A breaker's spring mechanism hangs between two side plates; this is the left one, 100,000 a year, with 1.3 mm of room between the mechanism and the handle lever outside. Measured up and out from the crossbar's axis, where a 10 mm bush turns, it holds pins with 2.6 mm tails at (-4, 15), (26.5, 21) and (24.5, 8) mm, studs for the lever at (14.5, 3) and the inner latch at (0.8, 29), and a spring hook at (2, 13); its seat lies 18.5 mm behind the axis, with M3 screws -1 and 15.5 mm up, 5.4 mm inside the plate, in clinch nuts pressed into 4.2 mm holes in the foot. It stops the lever 18° up, by a bridge that with the lever straight out lies 25.8 to 31.2 mm out from its pivot, its upper face 4.65 mm up, and, by a 3 mm pin 27.5 mm from the lever's pivot, 15° down, against 100 N shared by both plates, 75 mm from the seat, and stops a 3 mm square trip bar, 5.2 mm from the first pin and resting 12° below straight behind it, after 22° upward.

The fixed pivots of the mechanism must keep their distances, so one plate carries them and also forms the stops. It is pierced and bent in a progressive die from 1.2 mm sheet, which fits the 1.3 mm of room, and zinc plated.

The foot turns inward to reach the screws. A 100 N push puts 100 × 75/2 = 3,750 N mm on each plate. Tilting over the foot's end, 21 mm from the far screw, this pulls that screw with about 180 N, 5.4 mm from the plate. If half of the 25.5 mm foot carries it, the stress is 180 × 5.4/(12.75 × 1.2²/6) = about 320 MPa. S355 holds that; soft deep-drawing sheet would bend.

Two slanted edges stop the lever and its pin. A window of 5.2 × 4.3 mm lets the trip bar through and stops it at both ends. Both stud holes are countersunk; at the latch's, the lever swings 0.1 mm outside the plate and would catch a standing head.

The part in FreeCAD (millimetres):

```python
"""Left frame, where it stands in the breaker: X to the right from the middle pole's centre, Y up from the breaker's lower end, terminal shield included, Z out from its back.
Side-view points are (Y, Z); the crossbar's axis, from which the brief measures, is at (143, 28)."""

import FreeCAD as App
import Part
from FreeCAD import Vector
from math import atan2, cos, degrees, radians, sin, tan

PLAY = 0.1
PITCH = 29
CROSSBAR = Vector(143, 28)
LEVER_PIVOT, ANCHOR = Vector(157.5, 31), Vector(156.6, 58.5)
CRADLE_PIVOT = Vector(169.5, 49)
STOP_PIN = Vector(167.5, 36)
LATCH_PIVOT = Vector(143.8, 57)
TRIP_PIVOT, SPRING_HOLE, SPRING_HOLE_D = Vector(139, 43), Vector(145, 41), 1.3
BAR_SIDE = 3
BAR_ARM = 5.2
BAR_LEAN = 12
THROW = 18
RESET = 15
RELEASED = 22
BUSH_D = 10
PIN_D = 3
PIN_TAIL = 2.2
STAY_TAIL = 2.6
SINK_D = 3.5
FRAME_T = 1.2
LEVER_T = 1.5
FRAME_X = 10.2
FOOT_Z, FOOT_X, FOOT_SCREWS, CLINCH_HOLE = 9.5, 4.8, (142, 158.5), 4.2
TONGUE_Y = 3.9
BRIDGE = (25.8, 31.2)


def heading(v):
    return degrees(atan2(v.y, v.x))


def polar(r, angle):
    return Vector(r * cos(radians(angle)), r * sin(radians(angle)))


def swung(point, pivot, angle):
    return pivot + App.Rotation(Vector(0, 0, 1), angle).multVec(point - pivot)


TRIP_BAR = TRIP_PIVOT + polar(BAR_ARM, -90 - BAR_LEAN)


def outline(corners, r):
    """A blank through corners (u, v) of radius r, or (u, v, own radius)."""
    corners = [(c.x, c.y) if isinstance(c, Vector) else c for c in corners]
    points = [Vector(c[0], c[1], 0) for c in corners]
    radii = [(*c, r)[2] for c in corners]
    bends = []
    for i, (point, radius) in enumerate(zip(points, radii)):
        if radius == 0:
            bends.append((point, None, point))
            continue
        back = (points[i - 1] - point).normalize()
        ahead = (points[(i + 1) % len(points)] - point).normalize()
        half = back.getAngle(ahead) / 2
        reach = radius / tan(half)
        middle = point + (back + ahead).normalize() * (radius / sin(half) - radius)
        bends.append((point + back * reach, middle, point + ahead * reach))
    edges = []
    for i, (start, middle, end) in enumerate(bends):
        edges.append(Part.LineSegment(bends[i - 1][2], start).toShape())
        if middle is not None:
            edges.append(Part.Arc(start, middle, end).toShape())
    return Part.Face(Part.Wire(edges))


def plates(blank, start, t):
    """A side-view blank, t thick along X from start."""
    blank.Placement = App.Placement(Vector(start, 0, 0), App.Rotation(Vector(1, 1, 1), 120))
    return blank.extrude(Vector(t, 0, 0))


def side(x, point):
    return Vector(x, point.x, point.y)


def stud_heads(hand):
    """Where the lever's and the latch's studs are riveted flush, and the way each head faces."""
    return ((side(hand * FRAME_X, LEVER_PIVOT), Vector(-hand, 0, 0)),
            (side(hand * (FRAME_X + FRAME_T), LATCH_PIVOT), Vector(hand, 0, 0)))


hand = -1

on = [swung(LEVER_PIVOT + Vector(TONGUE_Y + LEVER_T / 2 - PLAY, r - 1.3), LEVER_PIVOT, -THROW) for r in BRIDGE[::-1]]
reset = swung(ANCHOR, LEVER_PIVOT, RESET)
ray = heading(reset - LEVER_PIVOT)
off, peak = (reset + polar(PIN_D / 2, ray + 90) + polar(r, ray) for r in (-2.5, 4))
y0, y1, knuckle = FOOT_SCREWS[0] - 4.5, FOOT_SCREWS[1] + 4.5, FOOT_Z + 4
inner, outer = hand * FRAME_X, hand * (FRAME_X + FRAME_T)
rest = TRIP_BAR.x - (BAR_SIDE / 2 + 0.1)
released = swung(TRIP_BAR, TRIP_PIVOT, RELEASED).x + BAR_SIDE / 2 + 0.08

plate = plates(outline([(y0, knuckle, 0), (y1, knuckle, 0), (y1, 24, 3), (171.5, 33, 3), (175, 47, 3), (175, 56.5, 2),
                        *on, (LEVER_PIVOT.x, 56.3, 9), off, (peak.x, peak.y, 1.5), (140.5, peak.y, 2.5),
                        (134.2, 47, 3), (134.2, 24, 3), (y0, 20, 3)], 0.7), outer, inner - outer)
holes = [(CROSSBAR, BUSH_D + 0.25), (SPRING_HOLE, SPRING_HOLE_D),
         *[(p, STAY_TAIL + PLAY) for p in (TRIP_PIVOT, CRADLE_PIVOT, STOP_PIN)]]
cuts = [Part.makeCylinder(d / 2, FRAME_T, side(outer, at), Vector(-hand, 0, 0)) for at, d in holes]
for point, way in stud_heads(hand):
    cuts.append(Part.makeCylinder((PIN_TAIL + PLAY) / 2, FRAME_T, point, way * -1))
    cuts.append(Part.makeCone(SINK_D / 2, 0, SINK_D / 2, point, way * -1))
# The window stops the trip bar at both ends of its swing
cuts.append(plates(outline([(rest, TRIP_BAR.y - 2.3), (released, TRIP_BAR.y - 2.3),
                            (released, TRIP_BAR.y + 2), (rest, TRIP_BAR.y + 2)], 0.7), -PITCH / 2, PITCH))
for tool in cuts:
    plate = plate.cut(tool)

foot = outline([(outer, knuckle), (outer, FOOT_Z, 1 + FRAME_T), (hand * 0.3, FOOT_Z),
                (hand * 0.3, FOOT_Z + FRAME_T), (inner, FOOT_Z + FRAME_T, 1), (inner, knuckle)], 0)
foot.Placement = App.Placement(Vector(0, y1, 0), App.Rotation(Vector(1, 0, 0), 90))
plate = plate.fuse(foot.extrude(Vector(0, y0 - y1, 0))).removeSplitter()
for y in FOOT_SCREWS:
    plate = plate.cut(Part.makeCylinder(CLINCH_HOLE / 2, FRAME_T, Vector(hand * FOOT_X, y, FOOT_Z)))

result = plate
Part.show(result)
```
